A hollow aluminium fascia runs along the front of a machine, and each of its open ends needs a closure that hides the wiring and sharp edges. In (y, z), with y from the cabinet's front face and z from the floor, the fascia's outline has corners at (0, 544), (0, 651), (-30, 651), (-102, 615), (-102, 597), (-86, 592) and (-86, 544) mm, rounded by 1, 1, 6, 4, 2, 2 and 3 mm. M4 threads lie in its end at (-6, 550), (-80, 550), (-6, 645) and (-95, 609). Operators brush past it, but it carries no load. With its fixings it may stand out by 8 mm at most; 80 are needed a year, for both ends.

With no load to carry, looks and price decide. I use 4 mm acrylic, coloured right through, so it needs no paint. The laser leaves a smooth edge on the outline, which follows the fascia's corners and radii exactly.

Four 4.5 mm holes take M4 button screws. Acrylic cracks where a hole lies too near an edge. Here every hole's centre is at least 6 mm in, which leaves 3.75 mm of material. The holes are plain, not countersunk, so the heads press flat and don't wedge the sheet apart. It also means that the same piece, turned over, closes the other end.

The part in CadQuery (millimetres):

```python
"""End cap, drawn lying flat: x is the fascia's y, y is its height z, and the sheet's thickness runs along z."""

import cadquery as cq

# Corners (u, v, radius)
FASCIA_SECTION = [(0, 544, 1), (0, 651, 1), (-30, 651, 6), (-102, 615, 4), (-102, 597, 2), (-86, 592, 2), (-86, 544, 3)]
END_CAP = 4
CLEARANCE = {3: 3.4, 4: 4.5, 5: 5.5, 6: 6.6, 8: 9, 12: 13.5}
FASCIA_BOSSES = [(-6, 550), (-80, 550), (-6, 645), (-95, 609)]

end_cap = cq.Workplane("XY").polyline([c[:2] for c in FASCIA_SECTION]).close().extrude(END_CAP)
for u, v, radius in FASCIA_SECTION:
    corner = cq.selectors.NearestToPointSelector((u, v, END_CAP / 2))
    end_cap = end_cap.edges("|Z").edges(corner).fillet(radius)

result = (
    end_cap.faces(">Z")
    .workplane(origin=(0, 0, 0))
    .pushPoints(FASCIA_BOSSES)
    .hole(CLEARANCE[4])
)
```
